Objects held by a prosthetic hand touch the middle finger through this covering, which also keeps water and dirt out of the finger's joint. It goes over a rigid two-part core: 13.7 mm wide and 15.3 mm deep from 8.5 mm above the knuckle axis, with a middle joint at 37 mm that bends from 28° to 118°, and an outer part that ends about 51 mm beyond the joint. That part has a waist 11.1 mm wide and 8 mm deep, 31 mm beyond the joint. From about 12 to 18 mm above the knuckle axis, the soft cuff of the knuckle cover lies round the covering and shuts out water from below; its opening is 15.5 mm wide and 17.1 mm deep. The covering must stay on while carrying 1.5 kg at the fingertip, hardly resist bending, and be replaceable by hand. Plan for 300 a year, plus spares.

Grip on smooth things, a closed joint and easy bending all point to soft silicone, moulded at 10 Shore A. It stretches enough to come off the mould's core, and later to go on and off the finger.

The wall is 1.2 mm. The inside is 0.15 mm a side smaller than the core, so the skin sits tight without glue, and it draws into the waist, which keeps it from creeping off. Outside, its lower end is 15.8 mm wide and 17.4 mm deep, 0.15 mm a side more than the cuff's opening, so the cuff lies snug against it all round.

I mould it bent by 70°, close to the middle of the 28° to 118° range. Moulded straight, it would have to fold through the whole 118°; this way it is never more than 48° from its own shape. A crease 0.35 mm deep runs round it at the middle joint, where it leaves 0.85 mm and helps the fold start in the right place. A second one marks the last joint, which does not move. The tip is closed and domed.

CAD program (CadQuery, mm):

```python
"""Middle skin."""

import cadquery as cq
from math import copysign, cos, pi, radians, sin, sqrt

PROXIMAL_L, OUTER_L = 37, (42, 52, 47, 36)
BEND = 70
SKIN = 1.2
SKIN_FROM = 8.5
FULLNESS = 2.7
PROXIMAL_ROWS = [(SKIN_FROM, -8.7, 8.7, 7.9), (15, -8.7, 8.7, 7.9), (23, -8.5, 8.4, 7.8), (28, -8.2, 7.9, 7.7)]  # along, back, front, half width
KNEE_ROWS = [(-7.9, 35, 7.7, 30.3, 7.7), (-7.1, 41.6, 7.9, 31.3, 7.7), (-2.7, 44.4, 8.4, 32, 7.6), (2.5, 45.1, 9.2, 32.7, 7.5)]  # back x, z, front x, z, half width
KNEE_CREASE = ((-1.4, 44.75, 8.6, 32.2, 7.6), 65)  # its row, and the finger's lean there
OUTER_ROWS = [(0.3, -7.1, 6.3, 7.4), (0.46, -6.4, 5.4, 7.1), (0.59, -5.6, 4.5, 6.6), (0.74, -6.5, 4.8, 6.8), (0.88, -7.4, 2.3, 6.2)]  # share of the length, back, front, half width
TIP_RISE, CREASE = 4.4, (1.8, 0.35)  # the crease round each joint of the fingers and the thumb: width, depth


def polar(r, angle, centre=(0, 0)):
    return centre[0] + r * cos(radians(angle)), centre[1] + r * sin(radians(angle))


def leaning(r, angle, centre=(0, 0)):
    """A point of the side view, at an angle from upright toward the palm."""
    return polar(r, 90 - angle, centre)


def bent(front, along):
    """A point of the outer finger piece, in the side view of the proximal one."""
    return leaning(front, BEND + 90, leaning(along, BEND, (0, PROXIMAL_L)))


def side(point, y=0):
    return cq.Vector(point[0], y, point[1])


def running(steps):
    """The distances from the start to the ends of the steps."""
    marks = [0]
    for step in steps:
        marks.append(marks[-1] + step)
    return marks


def passed(marks, run):
    """How many of the marks lie at or before a distance."""
    return sum(mark <= run for mark in marks)


def even(rows, count, sizes):
    """Rows at even steps of their first sizes, on curves that pass through the given ones and never overshoot them."""
    steps = [sqrt(sum((u - v) ** 2 for u, v in zip(a[:sizes], b[:sizes]))) for a, b in zip(rows, rows[1:])]
    rates = [[(v - u) / h for u, v in zip(a, b)] for a, b, h in zip(rows, rows[1:], steps)]
    slopes = [rates[0], *([2 * p * q / (p + q) if p * q > 0 else 0 for p, q in zip(a, b)] for a, b in zip(rates, rates[1:])), rates[-1]]
    marks, out = running(steps), []
    for i in range(count):
        run = i * marks[-1] / (count - 1)
        k = min(passed(marks, run), len(steps)) - 1
        t, h = (run - marks[k]) / steps[k], steps[k]
        out.append([(1 + 2 * t) * (1 - t) ** 2 * a + t * (1 - t) ** 2 * h * p + t * t * (3 - 2 * t) * b + t * t * (t - 1) * h * q
                    for a, b, p, q in zip(rows[k], rows[k + 1], slopes[k], slopes[k + 1])])
    return out


def spaced(points, count):
    """count + 1 points at even distances along a fine polyline."""
    run = running((b - a).Length for a, b in zip(points, points[1:]))
    out = [points[0]]
    for k in range(1, count):
        s = run[-1] * k / count
        i = passed(run, s) - 1
        out.append(points[i] + (points[i + 1] - points[i]) * ((s - run[i]) / (run[i + 1] - run[i])))
    return [*out, points[-1]]


def closed(halves):
    """A section from two (points, directions at their ends); a third edge keeps a loft from turning it over."""
    a, b = (cq.Edge.makeSpline(points, tangents=leads, parameters=list(range(len(points))), scale=False) for points, leads in halves)
    split, end = b.paramAt(0.3), b.paramAt(1)
    return cq.Face.makeFromWires(cq.Wire.assembleEdges([a, b.trim(0, split), b.trim(split, end)]))


def oval(centre, across, halves, count=12):
    """A section of two halves (reach, fullness): fullness 2 is an ellipse, 6 nearly square."""
    turns, sides = [k * pi / 120 for k in range(121)], []
    for way, (reach, n) in zip((1, -1), halves):
        points = spaced([centre + across * (way * copysign(abs(cos(t)) ** (2 / n), cos(t))) + reach * round(sin(t), 9) ** (2 / n) for t in turns], count)
        lead = reach.normalized() * (points[1] - points[0]).Length
        sides.append((points, [lead, lead * -1]))
    return closed(sides)


def limb_section(x0, z0, x1, z1, half, inset=0):
    middle = cq.Vector(x1 - x0, 0, z1 - z0) * 0.5
    reach = middle - middle.normalized() * inset
    return oval(cq.Vector(x0, 0, z0) + middle, cq.Vector(0, half - inset, 0), [(reach * -1, FULLNESS), (reach, FULLNESS)], 8)


def loft(sections, ruled=False):
    return cq.Workplane(obj=cq.Solid.makeLoft([section.outerWire() for section in sections], ruled))


def limb(rows, tip=None, wall=0, count=36):
    """Sections of a finger or thumb through rows (x, z of one side; x, z of the other; half width), domed at the tip."""
    inner = []
    for x0, z0, x1, z1, half in rows:
        a, b = cq.Vector(x0, 0, z0), cq.Vector(x1, 0, z1)
        inner.append((a + (b - a).normalized() * wall, b - (b - a).normalized() * wall, half - wall))
    if tip:
        a, b, half = inner[-1]
        middle = (a + b) * 0.5
        nose = side(tip) - middle
        for share in (0.85, 0.6, 0.35, 0.12):
            centre = middle + (nose - nose.normalized() * wall) * sqrt(1 - share**2)
            inner.append((centre + (a - middle) * share, centre + (b - middle) * share, half * share))
    return [limb_section(*row) for row in even([(a.x, a.z, b.x, b.z, half) for a, b, half in inner], count, 5)]


def crease(row, lean=None):
    """The ring that cuts a crease round a finger or the thumb at one of its rows; lean is the limb's, where the row is not square to it."""
    width, depth = CREASE
    waist, outside, wide = (limb_section(*row, inset) for inset in (depth, -depth, -3))
    way = (side(leaning(1, lean)) if lean else waist.normalAt()) * width
    back, front = cq.Location(way * -1), cq.Location(way)
    groove = loft([wide.moved(back), wide.moved(front)], ruled=True)
    return groove.cut(loft([outside.moved(back), waist, outside.moved(front)], ruled=True))


def proximal_rows(start=SKIN_FROM):
    return [(back, along, front, along, half) for along, back, front, half in [(start, *PROXIMAL_ROWS[0][1:]), *PROXIMAL_ROWS[1:]]]


def finger_body(length, wall=0):
    """A finger's outside, or with wall the room in its skin; z runs along the proximal piece."""
    outer = [(*bent(back, share * length), *bent(front, share * length), half) for share, back, front, half in OUTER_ROWS]
    body = loft(limb(proximal_rows(SKIN_FROM - bool(wall)) + KNEE_ROWS + outer, bent(-TIP_RISE, length), wall))
    if not wall:
        body = body.cut(crease(*KNEE_CREASE))
        body = body.cut(crease([(u + v) / 2 for u, v in zip(*outer[1:3])]))
    return body


length = OUTER_L[1]

result = finger_body(length).cut(finger_body(length, SKIN))
```
